- Holds a motor rotor's front bearing on the gear housing of a conveyor drum. It is put on the rotor first and goes in with it.
- Positions in mm from the housing's flat end face, toward the motor.
- Housing: hole 30 across, 19 deep; three M5 threads on radius 41, at 90°, 180° and 270°.
- Bearing 17 x 47 x 14, at 4 to 18. Its outer ring stands still.
- A circlip on the rotor shaft, at 3 to 4, stays under 25 across even when spread. It is fitted from the housing's side after the flange is on.
- Room: 5 mm tie rods on radius 57; coil ends of 73 bore from 19 on; rotor fins from 29 on.
- Load: 535 N radial (435 x 236 / 192) and thrust of 258 N toward the housing or 118 N toward the motor, at 2,815 rpm, in warm oil. The pinion gives 188 N either way, and a spring washer behind the rotor's rear bearing always pushes 70 N toward the housing.
- 3,000 a year are needed.

The 47 mm bearing cannot pass the housing's 30 mm hole, so it sits in a separate flange that arrives with the rotor.

- **Centring:** a 29.97 mm spigot, 4 mm long, fits the hole and keeps the pinion on its axis. Three screws through 5.5 mm holes only clamp.
- **Thrust:** a shoulder at 4 mm takes it one way. A circlip in a 49.5 mm groove takes it the other way, with about 3 mm of metal behind.
- **Relief:** in front of the bearing the bore opens to 40 mm. Only the outer ring touches the shoulder, and the shaft's circlip turns freely.
- **Bore:** 25.5 mm lets that circlip through.
- **Outside:** the 96 mm disc is 6 mm thick and clears the tie rods by 6.5 mm. The 58 mm hub reaches 23 mm, inside the coil ends, and leaves 5.5 mm round the bearing.

All but the screw holes is round, so it is turned from 6061-T6 bar. Seat and spigot can then be cut true to each other.

CAD program (OpenSCAD, mm):

```openscad
// Bearing flange.

$fn = 192;
eps = 0.01;

EDGE = 0.3;  // broken edges

PINION_BEARING_D = 47;
PINION_BEARING_WIDTH = 14;
THRUST_CLIP_GROOVE_D = 49.5;
THRUST_CLIP_SLOT = 1.85;
M5_CLEAR = 5.5;
CORE_FIT = 0.03;
ROTOR_HOLE = 30;

BEARING_FLANGE_BORE = 25.5;
BEARING_FLANGE_D = 96;
BEARING_FLANGE_WIDTH = 6;
FLANGE_HUB_BORE = PINION_BEARING_D;
FLANGE_HUB_D = 58;
FLANGE_HUB_WIDTH = 23;
FLANGE_SPIGOT = 4;
FLANGE_FLOOR = 2.5;
FLANGE_RELIEF_D = 40;
FLANGE_SHOULDER = 4;
FLANGE_SCREW_R = 41;

FLANGE_FRONT = [
    [ROTOR_HOLE - 1, -FLANGE_SPIGOT],
    [ROTOR_HOLE - CORE_FIT, 1 - FLANGE_SPIGOT],
    [ROTOR_HOLE - CORE_FIT, 0],
    [BEARING_FLANGE_D - 2 * EDGE, 0],
    [BEARING_FLANGE_D, EDGE]
];
FLANGE_BACK = [
    [BEARING_FLANGE_D, BEARING_FLANGE_WIDTH - EDGE],
    [BEARING_FLANGE_D - 2 * EDGE, BEARING_FLANGE_WIDTH],
    [FLANGE_HUB_D, BEARING_FLANGE_WIDTH],
    [FLANGE_HUB_D, FLANGE_HUB_WIDTH - EDGE],
    [FLANGE_HUB_D - 2 * EDGE, FLANGE_HUB_WIDTH]
];
FLANGE_INSIDE = [
    [FLANGE_HUB_BORE + 1, FLANGE_HUB_WIDTH],
    [FLANGE_HUB_BORE, FLANGE_HUB_WIDTH - 1],
    [FLANGE_HUB_BORE, FLANGE_SHOULDER],
    [FLANGE_RELIEF_D, FLANGE_SHOULDER],
    [FLANGE_RELIEF_D, FLANGE_FLOOR],
    [BEARING_FLANGE_BORE, FLANGE_FLOOR],
    [BEARING_FLANGE_BORE, -FLANGE_SPIGOT]
];

// Half a section, from [diameter, z] corners, to be revolved about z.
module section(points) {
    polygon([for (p = points) [p[0] / 2, p[1]]]);
}

module flange() {
    difference() {
        rotate_extrude()
            section(concat(FLANGE_FRONT, FLANGE_BACK, FLANGE_INSIDE));

        // circlip groove
        translate([0, 0, FLANGE_SHOULDER + PINION_BEARING_WIDTH])
            cylinder(d = THRUST_CLIP_GROOVE_D, h = THRUST_CLIP_SLOT);

        // screw holes
        for (turn = [90, 180, 270])
            rotate([0, 0, turn])
                translate([FLANGE_SCREW_R, 0, -eps])
                    cylinder(d = M5_CLEAR, h = BEARING_FLANGE_WIDTH + 2 * eps);
    }
}

flange();
```
